Needed: 1200 a year, as two alike pieces per product. Together they draw a robot's tool plate onto the stem of a collision sensor, and come off when the tool plate is changed.

Datum: the joint plane between stem and plate, on their common axis.

- Each side has a flange of 19.5 mm diameter, 0.9 mm thick at its rim, with a flank at 20 degrees to the joint down to a 16 mm neck.
- The tool plate's underside is 2.85 mm above the joint. Soft foam begins 2.65 mm below the joint and may be touched.
- In a crash the joint moves down 3.3 mm or tilts by 5 degrees. The pieces then dip into a recess of 38 mm, so keep within 34 mm diameter.
- A side force of 525 N acts 7.85 mm above the joint. A push far out on the tool tilts the joint with up to 10.7 N m before the sensor trips. Dowels carry the twist.
- Tightening must be possible from the side, with the plate in place.

The side force tries to open the joint with 525 N × 7.85 mm = 4.1 N m, and a push far out on the tool with up to 10.7 N m. Wedging both flanges together resists that with small screws, so each piece is half a ring with a 20 degree groove. At 0.35 N m, an M2 screw of class 12.9 pulls with about 0.35 N m / (0.2 × 2 mm) = 875 N, so two press each half inward with 1750 N. With friction of 0.2 on the flanks, the halves hold the joint shut with 1750 N / tan(20° + 11.3°) = 2880 N. The joint's edge is 9.4 mm from the axis, so it opens only at about 27 N m.

Each half takes the head of one M2 screw and the thread of the other. That makes both halves the same part, and the screws are reached from opposite sides. C45 steel suits M2 threads that are opened again and again. The screw has 2.6 mm in the thread, 1.3 times its diameter.

The ring is 30 mm across and 5.3 mm high, so 0.2 mm stays free under the plate. Its groove is 20.2 mm at the root, clear of the flange rims, so only the flanks touch. The halves stop 0.8 mm apart, which leaves the screws something to pull on.

A whole ring is turned for each half, then milled down and drilled. Blackening keeps the sizes.

The model, in CadQuery:

```python
"""Clamp half. Two alike make the ring: each takes the head of one screw and the thread of the other."""

import math
import cadquery as cq

FLANGE_D, FLANGE_T, FLANK = 19.5, 0.9, 20  # the tapered flanges in the clamp
CLAMP_D = 30
CLAMP_H = 5.3  # its halves slide in over the foam
CLAMP_EDGE = 0.3
CLAMP_BORE, CLAMP_ROOT_D = 16.5, 20.2
CLAMP_GAP = 0.8  # stays open when tight
CLAMP_SCREW_D = 2
CLAMP_THREAD = 4
CLAMP_SCREW_X, CLAMP_SEAT_Y = 12.3, 3
CLAMP_HOLE, CLAMP_NOTCH = 2.2, 4.1
PITCH = {2: 0.4, 2.5: 0.45, 3: 0.5}


def flank_z(d):
    """Distance of a clamp flank from the joint face, at diameter d."""
    return FLANGE_T + (FLANGE_D - d) / 2 * math.tan(math.radians(FLANK))


def tap_drill(d):
    return round(d - PITCH[d], 2)


r, h = CLAMP_D / 2, CLAMP_H / 2
upper = [(CLAMP_ROOT_D / 2, flank_z(CLAMP_ROOT_D)), (CLAMP_BORE / 2, flank_z(CLAMP_BORE)), (CLAMP_BORE / 2, h), (r - CLAMP_EDGE, h), (r, h - CLAMP_EDGE)]
ring = (
    cq.Workplane("XZ")
    .polyline(upper + [(x, -z) for x, z in reversed(upper)])
    .close()
    .revolve(360, (0, 0, 0), (0, 1, 0))
)
half = ring.intersect(
    cq.Workplane("XZ", origin=(0, -CLAMP_GAP / 2, 0)).rect(2 * CLAMP_D, 2 * CLAMP_H).extrude(CLAMP_D)
)

screw_hole = cq.Workplane("XZ", origin=(CLAMP_SCREW_X, 0, 0)).circle(CLAMP_HOLE / 2).extrude(r)
notch = (
    cq.Workplane("XZ", origin=(r, -CLAMP_SEAT_Y, 0))
    .slot2D(2 * (r - CLAMP_SCREW_X) + CLAMP_NOTCH, CLAMP_NOTCH)
    .extrude(r)
)  # takes the screw's head
half = half.cut(screw_hole).cut(notch)

thread_plane = cq.Workplane("XZ", origin=(-CLAMP_SCREW_X, -CLAMP_GAP / 2, 0))
thread = thread_plane.circle(CLAMP_SCREW_D / 2).extrude(CLAMP_THREAD)
drill = thread_plane.circle(tap_drill(CLAMP_SCREW_D) / 2).extrude(r)
half = half.cut(thread).cut(drill)

result = half
```
